A status lamp sits on a circuit board behind a pair of fans, but staff must see it on the tray's face. This part carries the light through a corner hole of one fan. Distances run along that hole's axis from the fan's front face. The hole is 3.5 mm wide at the faces and narrows to 3.1 mm inside; the fan ends at 56 mm. A 1 mm sheet follows, with a slot 3.6 mm high that runs outward from the axis, and the board's edge stands at 57.6 mm. The board is upright, its face 1 mm inward of the axis and its top, at that edge, 0.4 mm below it. The lamp shines upward at 68.7 mm, from about 4 mm below the axis. In front, a 2.05 mm hole leads to the label's surface, 24.9 mm ahead of the fan. Assembly is from the rear, with no glue, and the air is at 60 °C. Quantity: 60,000 a year.

The front hole limits the rod to about 2 mm, so I make it 1.9 mm and keep that section all the way. Clear polycarbonate stands 60 °C and is tough enough for a rod some 95 mm long; a polished mould gives the smooth skin that keeps the light in.

At the rear the rod bends down through 90° at a radius of 3.8 mm, two diameters, since a sharper bend would lose more light. Its end then faces the lamp.

The elbow must not turn, and the rod must not creep out. One key does both. It is 3.45 mm high, lies in the sheet's slot and can't rotate there. It is 1.45 mm thick, so it ends 0.15 mm short of the board's edge, which shuts it in.

Two 3 mm collars steady the rod at 12 and 40 mm. Their sloped sides help them through the hole. The gate sits on the key, out of the light's way.

CAD program (OpenSCAD, mm):

```openscad
// Light pipe. Along y through the fan's corner post; its elbow looks down at the lamp on the board.

$fn = 96;

INLET_L = 32;
OUTLET_L = 24;
FAN_L = INLET_L + OUTLET_L;
SHIELD_T = 0.05;
GRILLE_T = 0.5;
BEZEL_D = 24.5;
LABEL_T = 0.25;
RECESS = 0.4;
PIPE_D = 1.9;
PIPE_BEND_R = 3.8;
PIPE_BEND_Y = 64.9;
PIPE_COLLAR_D = 3;
PIPE_COLLAR_L = 1.2;
KEY_L = 2.8;
KEY_H = 3.45;
KEY_T = 1.45;
BEZEL_Y = -SHIELD_T - GRILLE_T;

tip = BEZEL_Y - BEZEL_D + RECESS - LABEL_T;
chamfer = 0.15;
collar_taper = 20;
eps = 0.01;

module pipe() {
    r = PIPE_D / 2;
    length = PIPE_BEND_Y - tip + eps;

    translate([0, tip, 0])
        rotate([-90, 0, 0])
            rotate_extrude()
                polygon([[0, 0], [r - chamfer, 0], [r, chamfer], [r, length], [0, length]]);

    translate([0, PIPE_BEND_Y, -PIPE_BEND_R])
        rotate([90, 0, 90])
            rotate_extrude(angle = 90)
                translate([PIPE_BEND_R, 0])
                    circle(d = PIPE_D);
}

module collar() {
    r = PIPE_COLLAR_D / 2;
    h = PIPE_COLLAR_L / 2;
    r_end = r - h * tan(collar_taper);

    rotate([-90, 0, 0])
        rotate_extrude()
            polygon([[0, -h], [r_end, -h], [r, 0], [r_end, h], [0, h]]);
}

module key() {
    rotate([-90, 0, 0])
        linear_extrude(KEY_T) {
            circle(d = KEY_H);
            translate([-KEY_L, -KEY_H / 2])
                square([KEY_L, KEY_H]);
        }
}

union() {
    pipe();

    for (y = [OUTLET_L / 2, OUTLET_L + INLET_L / 2])  // two collars steady it in the fan's holes
        translate([0, y, 0])
            collar();

    // a key lies in the bracket's slot, between fan and board
    translate([0, FAN_L, 0])
        key();
}
```
